- People open a centrifuge's lid by this part, and also lift the machine by it. Datum: rotor axis, top of the bowl's shoulder z = 0, front +y.
- It is held to the lid's front by four M4 screws at x = ±20 and ±36, z = 10. The face it lies on is at y = 149 and leans back 3 degrees. It belongs to the 1.5 mm leg of a lid bracket, which the same screws clamp between lid and handle.
- It carries the front of the shut lid on the shoulder.
- Beneath it stands a latch cover, 102 mm wide, from y = 155 to 221, with its top at z = 37. Fingers must get under the handle beside it.
- It holds a 2 mm upright strike plate at x = 27 to 29, which the latch bolt enters at y = 198, z = 22.5.
- It also holds a 10 mm long M4 pin at x = -18, y = 160.7, pointing down to z = 30, where it works a switch.
- Load: 300 N upward at the front edge, about 320 N back at the bolt.
- Top below z = 84. Wiped with ethanol. 1,000 a year.

Grip, lid support, strike and switch pin all have to keep their places relative to one another, so a single bent sheet holds them. It is 1.5 mm DC01, laser cut, folded once and powder coated after the strike is welded in.

- **Height.** The pin is 10 mm long and ends at z = 30, which puts the plate's top at z = 40. Its underside then clears the latch cover by 1.5 mm.
- **Grip.** The plate is 138 mm wide, so 18 mm stands out on each side of the cover for the fingers. Corners are rounded to 26 mm and the front to 60 mm.
- **Leg.** It is 96 mm wide and bent 93 degrees to follow the lid's lean. It runs down to the shoulder and stands there, so the lid's front rests on steel. The wings start just ahead of the bend, which stays one straight 96 mm fold.
- **Load path.** The strike fits in the corner between plate and leg, between two screws. A lifting pull passes through it to the bolt, so the plastic lid is spared most of it.

The model, in CadQuery:

```python
"""Handle.

The origin is the bend's outer corner, level with the plate's top: y = 146.9, z = 40 from the brief's datum.
The axes point the same way. SHOULDER_Z and HANDLE_Z are heights over the bench.
"""

from math import cos, radians, sin, tan
import cadquery as cq

SHEET = 1.5
LATCH_SHEET = 2.5
CLEAR = {2: 2.4, 3: 3.4, 4: 4.5, 5: 5.8, 6: 6.6}  # clearance holes, by thread

SHOULDER_Z = 316
LID_DRAFT = 3
LID_FLAT = 147.5
LID_SCREW_X = (-36, -20, 20, 36)
LID_SCREW_H = 10
HANDLE_Z, HANDLE_W, HANDLE_DEPTH, HANDLE_NOSE_R, WING_FROM, WING_TO, WING_R = 356, 138, 76, 60, 4, 48, 26
LEG_W = 96
LATCH_Y = 155
SWITCH_T = 6.4
LID_PIN = (-18, LATCH_Y + LATCH_SHEET + SWITCH_T / 2)


def between_legs(height):
    """The y of the face on which lid bracket and handle meet, at a height over the shoulder."""
    return LID_FLAT + SHEET / cos(radians(LID_DRAFT)) - height * tan(radians(LID_DRAFT))


def setback(angle, t=SHEET):
    """From a bend's outer corner to where the flat ends."""
    return 2 * t * tan(radians(angle / 2))


def fold(radius, turn, onward=0):
    """A point (y, z) of the bend, at a radius and a turn from the flat, and from there onward along the leg."""
    a = radians(turn)
    return (setback(angle) - radius * sin(a) - onward * cos(a),
            -2 * SHEET + radius * cos(a) - onward * sin(a))


angle = 90 + LID_DRAFT
height = HANDLE_Z - SHOULDER_Z
length = height / cos(radians(LID_DRAFT)) - SHEET * tan(radians(LID_DRAFT)) - setback(angle)

plate = (
    cq.Workplane("XY")
    .polyline([(-HANDLE_W / 2, WING_FROM), (HANDLE_W / 2, WING_FROM), (HANDLE_W / 2, WING_TO),
               (0, HANDLE_DEPTH), (-HANDLE_W / 2, WING_TO)])
    .close()
    .extrude(-SHEET)
    .edges("|Z and (not >Y)").fillet(WING_R)
    .edges(">Y").fillet(HANDLE_NOSE_R)
)

# The leg that is screwed to the lid's front. It stands on the shoulder and carries the shut lid.
leg = (
    cq.Workplane("YZ")
    .moveTo(setback(angle) + WING_R, 0)
    .lineTo(*fold(2 * SHEET, 0))
    .threePointArc(fold(2 * SHEET, angle / 2), fold(2 * SHEET, angle))
    .lineTo(*fold(2 * SHEET, angle, length))
    .lineTo(*fold(SHEET, angle, length))
    .lineTo(*fold(SHEET, angle))
    .threePointArc(fold(SHEET, angle / 2), fold(SHEET, 0))
    .lineTo(setback(angle) + WING_R, -SHEET)
    .close()
    .extrude(LEG_W / 2, both=True)
)

# outer face of the leg, from its free end up
leg_face = cq.Plane(
    origin=(0, *fold(2 * SHEET, angle, length)),
    xDir=(1, 0, 0),
    normal=(0, -sin(radians(angle)), cos(radians(angle))),
)
leg = (
    leg.copyWorkplane(cq.Workplane(leg_face))
    .pushPoints([(x, LID_SCREW_H) for x in LID_SCREW_X])
    .hole(CLEAR[4], 2 * SHEET)
)

handle = (
    plate.union(leg)
    .copyWorkplane(cq.Workplane("XY"))
    .pushPoints([(LID_PIN[0], LID_PIN[1] - between_legs(height))])  # for the switch pin
    .hole(4, 2 * SHEET)
)

result = handle
```
